A robot's knee turns on a 20 mm pin through two ball bearings. The pin has a head at one end. This piece closes the other end and keeps the bearing's inner ring on.

- Held by one M8 cap screw, 13 mm head, into the pin's end.
- Bears on the inner ring, which is 20 mm inside and 27 mm outside, and must not touch the seal or outer ring beyond it.
- The pin stops 0.5 mm short of the ring's face, so the clamp acts on the ring.
- The screw is tightened to 5 kN.
- It turns with the shank inside a 38 mm hole in the thigh plate.
- 100 a year.

A plain turned disc does this job. At 25 mm outside it covers 2.5 mm of the ring's face all round and stays 1 mm inside the ring's edge, clear of the seal. The 9 mm hole passes the M8 screw.

The pin's end does not support the disc, so the screw head tries to dish it. With 5 kN pressing at about 11 mm diameter and the ring holding at about 22.5 mm, a 4 mm disc sees roughly 215 MPa on average and 370 MPa at the hole's edge. Heat-treated 42CrMo4 takes that, but the full preload of a high-strength M8 would overload it, so the 5 kN matters at assembly.

The face on the ring stays sharp-edged for full contact. The outer rim has a 0.5 mm chamfer.

CAD program (build123d, mm):

```python
"""Knee cap."""

import math
from build123d import *

CLEARANCE = {2.5: 2.9, 3: 3.4, 4: 4.5, 5: 5.5, 6: 6.6, 8: 9}  # ISO 273
LEAD_IN = 0.5
KNEE_HUB = 25
KNEE_CAP = 4


def shape(corners, radius=0):
    """A polygon; a third number on a corner is its own radius."""
    points, runs = [Vector(c[:2]) for c in corners], []
    for k, p in enumerate(points):
        r = corners[k][2] if len(corners[k]) > 2 else radius
        a, b = (points[k - 1] - p).normalized(), (points[(k + 1) % len(points)] - p).normalized()
        half = math.acos(max(-1, a.dot(b))) / 2
        if r and half < 1.56:
            runs.append([p + a * (r / math.tan(half)), p + (a + b).normalized() * (r / math.sin(half) - r), p + b * (r / math.tan(half))])
        else:
            runs.append([p])
    with BuildSketch(mode=Mode.PRIVATE) as sketch:
        with BuildLine():
            for k, run in enumerate(runs):
                if (runs[k - 1][-1] - run[0]).length > 1e-5:
                    Line(runs[k - 1][-1], run[0])
                if len(run) > 1:
                    ThreePointArc(*run)
        make_face()
    return sketch.sketch


def turned(profile, place=Location(), mode=Mode.ADD):
    """Revolves a half section of (diameter, z) corners about Z; a third number chamfers the corner."""
    points, section = [Vector(c[0] / 2, c[1]) for c in profile], []
    for k, p in enumerate(points):
        near = (points[k - 1], points[(k + 1) % len(points)])
        section += [p + (q - p).normalized() * profile[k][2] for q in near] if len(profile[k]) > 2 else [p]
    revolve(place * (Plane.XZ * shape([(p.X, p.Y) for p in section])), Axis.Z.located(place), mode=mode)


with BuildPart() as part:
    turned([(CLEARANCE[8], 0), (KNEE_HUB, 0), (KNEE_HUB, KNEE_CAP, LEAD_IN), (CLEARANCE[8], KNEE_CAP)])

result = part.part
```
